Needed: the lower side panel of a floor robot, 300 a year. It is outer skin and bumper in one. Panel, end covers and the plates that join them form a ring that floats on rubber, and a push of about 70 N anywhere on the side must shift that ring until a switch trips.

Measure inward from the skin's outer face, lengthways from the robot's middle, and up from the floor. The joining plates' outer faces are 1.2 mm in. They have M4 threads 318 mm each way from the middle, at heights of 43 and 181, and reach in to 278 from the middle. The end covers' edges come to 328.3 each way; leave a seam of 0.6. The skin runs from 28 to 206 high, in line with the end covers.

Behind the middle, a drive wheel's screw heads come to 27.5 mm from the outer face, and a fixed floor's edge, 190 to 204 high, to 7.5. The ring can move 5 mm inward, and trips a switch after 2. Indoor use.

The joining plates start 1.2 mm in, so the panel is 1.2 mm sheet. DC01 takes the bend and the paint well. It is 655.4 x 178, which leaves the 0.6 seam, with four 4.5 holes for the M4 screws.

It is held only at its ends, 636 apart. A plain sheet would bow in before the ring moved. I fold a 12 mm hem inward along the lower edge. It raises the panel's second moment of area from about 26 to 590 mm⁴, so 70 N at the middle bends that edge by about 3 mm instead of some 70. The upper edge has the fixed floor close behind it. Left plain and pushed in the middle, it would bow onto the floor's edge before the ring moved: the gap of 6.3 mm closes at under half of the 70 N, and the floor then takes the push with no switch tripped. So a folded steel angle 15 x 15 x 1.2, 530 long, is spot-welded inside before coating, with its inward leg on top at 186 high, 4 below the floor's edge. With the 50 mm of skin around it, it has a second moment of area of about 1260 mm⁴, and 70 N at the middle bends it by 1.4 mm. The plain sheet above it and past its ends gives up to 1.5 more, so the upper edge bends by under 3 mm; the ring's 2 mm to a switch make that 5, within the 6.3.

The hem's edge is 12 in, and 17 with the ring pushed home, so it clears the wheel's screws by about 10. The angle's edge is 16.2 in, and 21.2 with the ring pushed home, which leaves 6. Both are 530 long and stop short of the joining plates. Panel and angle are laser-cut and get one bend each; then they are spot-welded, dressed outside and powder-coated.

CAD program (CadQuery, mm):

```python
"""Side cover. x runs outward from the robot's middle, so the skin's outer face is at x = 300; y runs lengthways from the middle, and z up from the floor."""

import cadquery as cq

SIDES = (1, -1)
CLEAR = {3: 3.4, 4: 4.5, 5: 5.5, 6: 6.6, 8: 9.0}  # ISO 273 medium
WIDTH = 600
SKIN, SEAM = 1.2, 0.6
COVER_Z = (28, 206)
COVER_SEAM_Y, SEAM_SCREW, COVER_SCREW_Z, COVER_HEM = 328, 10, (43, 181), (530, 12)
COVER_ANGLE = (530, 15, 186)  # length, legs and top; it passes 4 below the fixed floor's edge
INNER_X = WIDTH / 2 - SKIN


def block(x, y, z):
    return cq.Workplane(origin=(sum(x) / 2, sum(y) / 2, sum(z) / 2)).box(x[1] - x[0], y[1] - y[0], z[1] - z[0])


def bent(x, z, leg, reach, length, t):
    """A sheet bent at the outer corner (x, z), with an inside radius of t; leg runs up, or down if negative, and reach inward."""
    up = t if leg > 0 else -t
    return (
        cq.Workplane("XZ")
        .moveTo(x, z + leg)
        .lineTo(x, z + 2 * up)
        .tangentArcPoint((x - 2 * t, z), relative=False)
        .lineTo(x - reach, z)
        .lineTo(x - reach, z + up)
        .lineTo(x - 2 * t, z + up)
        .tangentArcPoint((x - t, z + 2 * up), relative=False)
        .lineTo(x - t, z + leg)
        .close()
        .extrude(length / 2, both=True)
    )


def flange(wall, x, z, length, reach, t):
    """A square flange bent from a wall's lower edge, with a relief at each end; (x, z) is its outer corner."""
    half = length / 2 + max(t, 1.5)
    relief = block((x - t - 0.1, x + 0.1), (-half, half), (z - 5, z + 2.5 * t))
    return wall.cut(relief).union(bent(x, z, 2.5 * t, reach, length, t))


def make_side_cover():
    """The angle, spot-welded inside, keeps the upper edge off the fixed floor until a switch trips."""
    end = COVER_SEAM_Y - SEAM / 2
    length, leg, top = COVER_ANGLE
    cover = block((INNER_X, WIDTH / 2), (-end, end), COVER_Z)
    cover = flange(cover, WIDTH / 2, COVER_Z[0], *COVER_HEM, SKIN)
    cover = cover.union(bent(INNER_X, top, -leg, leg, length, SKIN))
    screws = (
        cq.Workplane("YZ", origin=(INNER_X, 0, 0))
        .pushPoints([(s * (COVER_SEAM_Y - SEAM_SCREW), z) for s in SIDES for z in COVER_SCREW_Z])
        .circle(CLEAR[4] / 2)
        .extrude(5, both=True)
    )
    return cover.cut(screws)


result = make_side_cover()
```
